- Returns the magnetic flux round one flat pocket of an ion pump and holds two magnet poles facing each other across it. It slides on from the side.
- Datum: the pump's centreline at its mounting face; x outward, y to the back, z up.
- Poles: each 100 x 230 mm and 28.5 mm thick, from x = 78 to 178, under 0.46 mm covers. Field between them 0.14 T.
- Frames of 4.76 mm stainless plate, welded inside the arms, locate the poles and take the covers' screws.
- Pocket: 58.4 mm wide. Guides above and below it are 118.3 mm wide and reach x = 188.3.
- Four M6 threads in blocks welded to the guides, reached from the back: x = 146 and 163, z = 12 and 278.
- Top and foot plates, 6.35 mm thick and cut to this part's outline, close it at z = 283.65 and 6.35.
- Body trim ends at x = 74.3; the screws on it should be hidden.
- Room: x up to 225, depth 170 mm.
- Bakes at 350 °C.
- 1000 a year, half for each side of the pump, with the screws always at the back.

The flux sets the thickness: 0.14 T x 0.1 m x 0.23 m = 3.2 mWb. Through the end wall alone, 277.3 x 6.35 mm, that would be 1.8 T, near saturation. The top and foot plates share it and bring it to about 1.0 T, so 6.35 mm is enough.

S235 carries flux well and bends easily. The part is a laser-cut plate bent into a U, with inside radii of 7.5 mm, more than its thickness, so the corners don't crack. Black silicone paint, of a grade that stands the 350 °C bake, keeps off rust.

The arms stand 119.3 mm apart inside, 1 mm more than the guides, which leaves 62.3 mm between the poles. They run from x = 75, close to the trim, to an end wall that clears the guides by 1.3 mm. The poles attract each other with about 180 N (B²A/2µ0), which bends an arm at only 6 MPa (180 x 62 / 1864 mm³).

Four 7.5 mm holes in the back arm allow for welded threads. They lie symmetrically about mid-height, so the U turned over fits the other side.

CAD program (FreeCAD, mm):

```python
"""Yoke. The origin is on the pump's centreline at the yoke's mid-height, 145 mm above the mounting face."""

import FreeCAD as App
import Part
from FreeCAD import Vector

YOKE_T, YOKE_R = 6.35, 7.5
WALL_T = 3.04
WIDTH, DEPTH, HEIGHT = 392, 132, 290
YOKE_X = 75  # the yokes' mouths
M6_LOOSE = 7.5
FOOT_H = 10
BODY_TOP = HEIGHT - FOOT_H
BLOCK_X = (146, 163)
BLOCK_H = 10
BLOCK_Z = BODY_TOP + WALL_T - BLOCK_H / 2 - HEIGHT / 2  # from the yoke's middle


def rounded_block(x, y, r):
    """A block from the yoke's mouth to x, from -y to y, with its upright edges at x rounded."""
    h = HEIGHT / 2 - YOKE_T
    block = Part.makeBox(x - YOKE_X, 2 * y, 2 * h, Vector(YOKE_X, -y, -h))
    edges = [e for e in block.Edges if e.BoundBox.ZLength > h and e.CenterOfMass.x > x - 0.01]
    return block.makeFillet(r, edges)


outside = rounded_block(WIDTH / 2, DEPTH / 2, YOKE_R + YOKE_T)
inside = rounded_block(WIDTH / 2 - YOKE_T, DEPTH / 2 - YOKE_T, YOKE_R)
yoke = outside.cut(inside)

holes = [
    Part.makeCylinder(M6_LOOSE / 2, YOKE_T, Vector(x, DEPTH / 2, z), Vector(0, -1, 0))
    for x in BLOCK_X
    for z in (-BLOCK_Z, BLOCK_Z)
]
yoke = yoke.cut(holes)

result = yoke.removeSplitter()
Part.show(result)
```
